A monitor sits in a sheet-steel hood on top of a machine, leaning 15 degrees toward the operator. Please design the border that finishes the hood's open front.

Taken from the middle of the opening: the hood's rim is 430 x 345 outside, in 2 mm sheet with square corners. Four lugs, 15 square with M4 threads, lie flush with the rim, at 205.5 left and right and at 163 up and down. The monitor is 385 x 300, and its face lies 2 behind the rim. Four M4 screws through the hood's back hold it. Its menu keys, 142 below the middle, must be reachable. It should come out forward for exchange with the border left in place, and its 25 W of heat needs a gap to the room. Twelve a year.

The monitor must pass through, so the window has to be larger than 385 x 300. I make it 400 x 315, which leaves 7.5 all round, and 5.5 at the lugs, for air and keeps the menu keys open. Fingers don't fit into that gap: once its screws are out, the monitor is pushed forward with a 4 mm rod through their holes, while a hand in front holds it.

Outside, the frame follows the hood at 430 x 345, so the border is 15 wide. It covers the cut rim and ties the four free walls of the hood together. Its outer corners have a radius of only 0.5, because the hood's are square: past a radius of 3 their sharp tips would stand out 3 x (1.414 - 1) = 1.2 mm. Past 0.5 it is 0.2 mm, which the usual deburring of the hood takes off before it is painted.

It is cut by laser from 3 mm DC01. A narrow ring of thinner sheet would bend easily while it is handled, and this one needs no folds. The window's corners have a radius of 3, and rim and window are broken on both faces before the black paint.

Four 4.5 holes meet the lugs. Each leaves 3.2 mm of steel toward the window, and a 7.6 mm button head still sits wholly on the border.

CAD program (CadQuery, mm):

```python
"""Hood frame."""

import cadquery as cq

SIDES = (-1, 1)
CLEAR = {3: 3.4, 4: 4.5, 5: 5.5, 6: 6.6, 8: 9, 12: 13.5}
SHEET = 2  # the hood's sheet
HOOD = (430, 345, 140)
FRAME_T = 3
FRAME_W = 15
LUG = 15
HOOD_LUGS = [(s * (HOOD[0] / 2 - SHEET - LUG / 2), 0) for s in SIDES] + [(0, s * (HOOD[1] / 2 - SHEET - LUG / 2)) for s in SIDES]


def rounded(w, h, r):
    return cq.Workplane("XY").rect(w, h).extrude(FRAME_T).edges("|Z").fillet(r)


frame = (
    rounded(HOOD[0], HOOD[1], 0.5)  # covers the hood's square corners
    .cut(rounded(HOOD[0] - 2 * FRAME_W, HOOD[1] - 2 * FRAME_W, 3))
    .faces(">Z")
    .workplane(origin=(0, 0, FRAME_T))
    .pushPoints(HOOD_LUGS)
    .hole(CLEAR[4])
)

result = frame
```
